Between fold joint and motor, each arm of a spraying drone needs a straight member that also carries the wires. Measure from its inner end stop: the face of a cable grommet's rubber flange, 1.5 mm thick, which lies on the floor of the fold joint's seat.

- Fold joint: a round 30.1 mm pinched seat from 0 to 49.5 mm, with an M2 locating screw from above at 27.5.
- Motor mount: the same bore from 255.5 to its floor at 303.5, with an M2 locating screw from above at 293.5.
- Motor axis at 359.5, pulling up with 80 N.
- On two arms of the six a 30 mm saddle, 22 wide, clamps at 239.5.
- Inside: two 4.2 mm leads and one of 2 mm, with a rubber plug that seals and grips them.
- Rain, pesticide mist. Price ranks above stiffness.
- 1,200 a year.

Round seats and wires inside call for a tube, and price points to stock phenolic laminate tube, sawn to length. Carbon fibre would be far stiffer but costs several times as much.

I take 30 mm outside with a 1.5 mm wall. The section modulus is 912 mm³. At the fold joint's mouth, 310 mm from the motor's axis, 80 N makes 24.8 N m and 27 MPa, roughly a quarter of what the laminate bears in bending. With a modulus of 7 GPa the motor rises about 8 mm at full thrust. That is the price of the cheap tube.

The length is 303.5 mm, from stop to stop. The inner stop is soft rubber, so the locating screws set the arm's length, not the seats' floors. The saw may leave the tube up to 0.5 mm short but never long, or its end meets the motor mount's floor before the outer hole meets its screw. Two 2.1 mm holes in the top wall, drilled in a jig at 27.5 and 293.5 mm, take the locating screws and keep the motor upright. The first lies in a stressed wall, but inside the pinched seat, which shares the load.

Left bare, the sawn ends and the two holes would soak up rain, and there the laminate would swell and weaken. So they get a thin coat of epoxy varnish after drilling, which cures before the tube is fitted. The surplus is wiped off while it is wet, so that seats and screws still fit, and the tube's length is measured with the varnish on.

The model, in FreeCAD:

```python
"""Arm tube. Its sawn ends and drilled holes are sealed with epoxy varnish."""

import FreeCAD as App
import Part
from FreeCAD import Vector

TUBE_D = 30
TUBE_WALL = 1.5
FOLD_R = 335
MOTOR_R = 700
TUBE_STOP = 4
HINGE_LOCK_X = 33
LOCATOR_D = 2
HINGE_GROMMET_LIP = 1.5
POD_X = (-52, 58)
POD_LOCK_X = -66


def rod(start, end, d):
    """A cylinder from one point to another."""
    way = Vector(end) - Vector(start)
    return Part.makeCylinder(d / 2, way.Length, Vector(start), way)


OUTER_FROM = FOLD_R + TUBE_STOP + HINGE_GROMMET_LIP
OUTER_L = MOTOR_R + POD_X[0] - TUBE_STOP - OUTER_FROM
OUTER_LOCKS = [FOLD_R + HINGE_LOCK_X - OUTER_FROM, MOTOR_R + POD_LOCK_X - OUTER_FROM]
LOCK_HOLE = LOCATOR_D + 0.1
d = TUBE_D
wall = TUBE_WALL
length = OUTER_L
holes = OUTER_LOCKS
hole_d = LOCK_HOLE
through = False

p = Part.makeCylinder(d / 2, length).cut(Part.makeCylinder(d / 2 - wall, length))
p.Placement = App.Placement(Vector(0, 0, 0), App.Rotation(Vector(0, 1, 0), 90))
for x in holes:
    p = p.cut(rod((x, 0, -d * through), (x, 0, d), hole_d))

result = p
Part.show(result)
```
